Two rear uprights of a machine cage have to be joined about 690 mm above the floor and at the top by the same piece.

- The uprights are 45 mm square tubes, with 705 mm between their inner faces. The rail butts against both and is flush with their backs.
- Guard panels are held to its back with M6 screws near both ends and in the middle. Nobody can reach inside once the cage is welded.
- Sway of the cage puts up to 160 N m of bending into each corner.
- Both ends are closed by the uprights' walls, and the joint must be sound all round.
- Indoor use. Yearly need: 40.

Flush backs and equal corners call for the uprights' own section: 45 mm square S235 tube with a 4 mm wall, sawn square to 705 mm. The 160 N m at a corner gives 160,000 / 7,680 = 21 MPa.

Three M6 threads in the back wall take the panels, at 32.5, 352.5 and 672.5 mm from one end. The pattern is symmetrical, so either end can go to the left. The outer holes keep 32.5 mm from the ends, away from the weld.

Welding closes both ends, and trapped gas would blow through the last of the seam. The three tapped holes go through the wall and let it out, so no separate vent is drilled. A jig places the holes, and paint follows after welding.

CAD program (CadQuery, mm):

```python
"""Rear rail."""

import cadquery as cq


def row(first, pitch, count):
    return [first + k * pitch for k in range(count)]


TUBE = 45
TUBE_WALL = 4
TUBE_R = 6
CAGE_LEFT, CAGE_RIGHT = -340, 455
LEFT_IN, RIGHT_IN = CAGE_LEFT + TUBE, CAGE_RIGHT - TUBE
LENGTH = RIGHT_IN - LEFT_IN
GUARD_SCREW = 6  # tapped holes for the site's guard panels
REAR_RAIL_HOLES = row(32.5, 320, 3)


def bar(size, radius):
    return cq.Workplane("YZ").rect(size, size).extrude(LENGTH).edges("|X").fillet(radius)


rail = bar(TUBE, TUBE_R).cut(bar(TUBE - 2 * TUBE_WALL, TUBE_R - TUBE_WALL))

holes = (
    cq.Workplane("XZ", origin=(0, TUBE / 2, 0))
    .pushPoints([(x, 0) for x in REAR_RAIL_HOLES])
    .circle(GUARD_SCREW / 2)
    .extrude(TUBE_WALL)
)

result = rail.cut(holes)
```
